- Forms the mouth of a sealed electronics can that works submerged (IP68).
- Datum: the end of the can's tube, upward. The tube is 101.6 outside and 95.6 inside, and is joined to this part for good and leak-tight.
- Lid: 120 across and 8 thick, with a spigot of 93.9 that reaches 10 into the mouth. It carries a 3 mm O-ring in a groove with a floor of 89.2. Six M5 × 16 screws stand on a 110 circle.
- The O-ring needs about a fifth of squeeze.
- The lid is taken off on site, and the ring must not be cut as it goes back.
- Corrosive liquor outside, a circuit board inside.
- Thirty a year.

The O-ring decides the bore. At 94 it leaves (94 − 89.2)/2 = 2.4 mm for a 3 mm cord, a fifth of squeeze. Welding to the tube would pull such a bore out of round. The ring is therefore turned from hollow 316 bar with stock left inside, welded on, and only then bored to size.

A neck of 101.6, as wide as the tube, stands 14 high below the flange and keeps the weld's heat and bead away from the lid's seat. The flange is 120 across, like the lid, and 10 thick.

Six M5 threads go right through the flange on the 110 circle. There they miss the neck by 1.7 and lie outside the O-ring, so they can't leak into the can, and water drains out of them. A lead-in at 20° to the axis, 2.5 long, opens the mouth to 95.8, wide enough for the O-ring, which stands at 95.2 in its groove. A 1 mm chamfer at 45° would open it to 96, but that is too steep for a lead-in, and its sharp inner edge can cut the ring as the lid goes back. The lead-in's inner edge is therefore rounded to 1 and polished smooth. The rounding ends 2.7 below the flange's top, just above the lid's groove, which begins at 2.85.

The model, in CadQuery:

```python
"""Can ring."""

import math
import cadquery as cq

TUBE_WALL = 3
MOUTH_LEAD, LEAD_ANGLE, LEAD_EDGE = 2.5, 20, 1  # the O-ring's lead-in: length, slope to the axis, radius of its inner edge
PIPE_D = 101.6
CAN_FLANGE = 120
CAN_FLANGE_T = 10
CAN_PCD = 110
CAN_RING = 24  # its neck keeps the weld away from the lid's seat

CAN_BORE = PIPE_D - 2 * TUBE_WALL - 1.6


def make_can_ring():
    neck, lead = CAN_RING - CAN_FLANGE_T, CAN_RING - MOUTH_LEAD
    mouth = CAN_BORE + 2 * MOUTH_LEAD * math.tan(math.radians(LEAD_ANGLE))
    ring = (  # bored to size after welding
        cq.Workplane("XZ")
        .polyline([
            (CAN_BORE / 2, 0),
            (PIPE_D / 2, 0),
            (PIPE_D / 2, neck),
            (CAN_FLANGE / 2, neck),
            (CAN_FLANGE / 2, CAN_RING),
            (mouth / 2, CAN_RING),
            (CAN_BORE / 2, lead),
        ])
        .close()
        .revolve(360, (0, 0), (0, 1))
        .edges(cq.selectors.RadiusNthSelector(-1))
        .chamfer(0.5)
    )
    lead_edge = cq.selectors.BoxSelector((-1, -1, lead - 0.01), (1, 1, lead + 0.01))
    ring = ring.edges(lead_edge).fillet(LEAD_EDGE)  # polished, so that it can't cut the O-ring
    return (
        ring.faces(">Z")
        .workplane(origin=(0, 0, CAN_RING))
        .polarArray(CAN_PCD / 2, 0, 360, 6)
        .hole(5, CAN_FLANGE_T)
    )


result = make_can_ring()
```
